- A cryopump's refrigerator has two helium lines. This part joins the end of each line to a flat port face so that it can be taken off again.
- Port face: a hole of 7 or 10 mm, ringed by an O-ring in a groove from 13.1 to 19.9 mm diameter. There is an M6 thread 20 mm to either side of the port's centre.
- Line: stainless tube, 19.05 mm outside and 12.7 mm bore, square to the port face. This joint is permanent and helium-tight.
- Room: at one port, the pump's end plate lies 13 mm from the port's centre, parallel to the line through the threads.
- Helium at 22 bar in use and 28 bar at most, at room temperature.
- 1,000 a year, two in each pump.

The end plate is only 13 mm from the port's centre, so the flange is a narrow bar, 24 mm wide, with 1 mm to spare. That still covers the O-ring groove with 2 mm of land on each side. The length is 54 mm, which puts 7 mm of metal beyond the centre of each screw hole.

At 28 bar the gas pushes with 2.8 × π/4 × 19.9² = 870 N, or 435 N a screw. Taken as a point load on the 40 mm between screws, that is 8.7 N m. The 6 mm of metal under the tube, 14 mm wide beside the bore, would carry it alone at about 104 MPa. The whole flange is 10 mm thick.

The tube enters a socket 19.35 mm wide and 4 mm deep, which holds it square for welding. A 10 mm bore leads on to the port. The flange is 304, to weld to the tube. The outline is laser cut from plate, then the face and bores are milled.

CAD program (CadQuery, mm):

```python
"""Helium flange."""

import cadquery as cq

PIPE_HOLE = 19.35
SOCKET = 4
LINE_W = 24
LINE_L = 54
LINE_T = 10
LINE_R = 6
LINE_BORE = 10
LINE_SCREWS = [(0, -20), (0, 20)]

flange = (
    cq.Workplane("XY")
    .rect(LINE_W, LINE_L)
    .extrude(LINE_T)
    .edges("|Z")
    .fillet(LINE_R)
    .faces(">Z")
    .workplane(origin=(0, 0, LINE_T))
    .cboreHole(LINE_BORE, PIPE_HOLE, SOCKET)
    .pushPoints(LINE_SCREWS)
    .hole(2 * 3.3)
)

result = flange
```
